Air for a hand sprayer leaves our tabletop machine at the front, through this fitting. Users push a hose on it and pull it off daily, so it must not turn in the wall or leave a bare nipple sticking out.

Datum: the flat seat on the outside of the wall, z outwards. The seat is 16.7 mm across and sunk 0.5 mm. The wall is 2.7 mm thick there, with a 14.4 mm hole that has a flat 6.3 mm from its axis. A slim M14 x 1 nut, 3 mm high, goes on behind, where there is 40 mm of room.

Outside, a standard nipple presses in: 5.04 mm shank, 4 mm long, then a collar and barb that stand 10.5 mm high. The hose on it ends in an 8.5 mm sleeve. Inside, a tube of 4 mm bore brings up to 2.5 L/min, at 0.9 bar if the hose is blocked. Yearly need: 10,000.

It is round, threaded and handled daily, so I turn it from brass and chrome it. A flat milled 6.2 mm from the axis keys it in the wall, so neither the nut nor a twisted hose can turn it.

To guard the nipple I sink it. The rim stands 3.5 mm out and the socket goes 7 mm behind the seat, 10.5 mm in all, so the nipple ends flush with the rim. The socket is 10.5 mm wide and clears the 8.5 mm sleeve by 1 mm all round. That leaves 0.95 mm of brass at the key flat, the thinnest wall beside the socket.

A 5 mm seat in the socket's floor takes the nipple's shank. The threaded body runs 15 mm behind the seat to house all this, and ends in a 9 mm barb, 4.9 mm across, which stretches the inner tube by 22 percent. A 2.5 mm airway runs through. The rim is 16.5 mm across, with a 2 mm round for the fingers.

The model, in CadQuery:

```python
"""Outlet."""

import cadquery as cq

RELIEF = 1.4
BARB_L, BARB_D, BARB_NECK, BARB_TIP, AIRWAY = 9, 4.9, 4.3, 3.9, 2.5
SEAT_D = 5
SHANK_L = 4
OUTLET_D, OUTLET_RIM, OUTLET_THREAD, OUTLET_L, SOCKET_D, SOCKET_Z = 16.5, 3.5, 14, 15, 10.5, -7
OUTLET_FLAT = 6.2
RIM_FILLET = 2

# hose barb, threaded shank and rim
outlet = (
    cq.Workplane("XZ")
    .moveTo(0, -OUTLET_L - BARB_L)
    .lineTo(BARB_TIP / 2, -OUTLET_L - BARB_L)
    .lineTo(BARB_D / 2, -OUTLET_L - BARB_L + 3.5)
    .lineTo(BARB_D / 2, -OUTLET_L - BARB_L + 4)
    .lineTo(BARB_NECK / 2, -OUTLET_L - BARB_L + 4.5)
    .lineTo(BARB_NECK / 2, -OUTLET_L)
    .lineTo((OUTLET_THREAD - RELIEF) / 2, -OUTLET_L)
    .lineTo(OUTLET_THREAD / 2, 0.7 - OUTLET_L)
    .lineTo(OUTLET_THREAD / 2, 0)
    .lineTo(OUTLET_D / 2, 0)
    .lineTo(OUTLET_D / 2, OUTLET_RIM - RIM_FILLET)
    .tangentArcPoint((-RIM_FILLET, RIM_FILLET), relative=True)
    .lineTo(0, OUTLET_RIM)
    .close()
    .revolve(360, (0, 0), (0, 1))
)

# key flat on the shank
outlet = outlet.cut(
    cq.Workplane("XY", origin=(OUTLET_FLAT, 0, -OUTLET_L))
    .box(10, 30, OUTLET_L, centered=(False, True, False))
)

# the socket takes a hose sleeve
outlet = (
    outlet.faces(">Z")
    .workplane(origin=(0, 0, OUTLET_RIM))
    .cboreHole(AIRWAY, SOCKET_D, OUTLET_RIM - SOCKET_Z)
)

# stepped seat below the socket
seat = (
    cq.Workplane("XY", origin=(0, 0, SOCKET_Z))
    .circle(SEAT_D / 2)
    .extrude(-(SHANK_L + 1))
    .union(
        cq.Workplane("XY", origin=(0, 0, SOCKET_Z))
        .circle(SEAT_D / 2 - 0.1)
        .extrude(-(SHANK_L + 1.6))
    )
)

result = outlet.cut(seat)
```
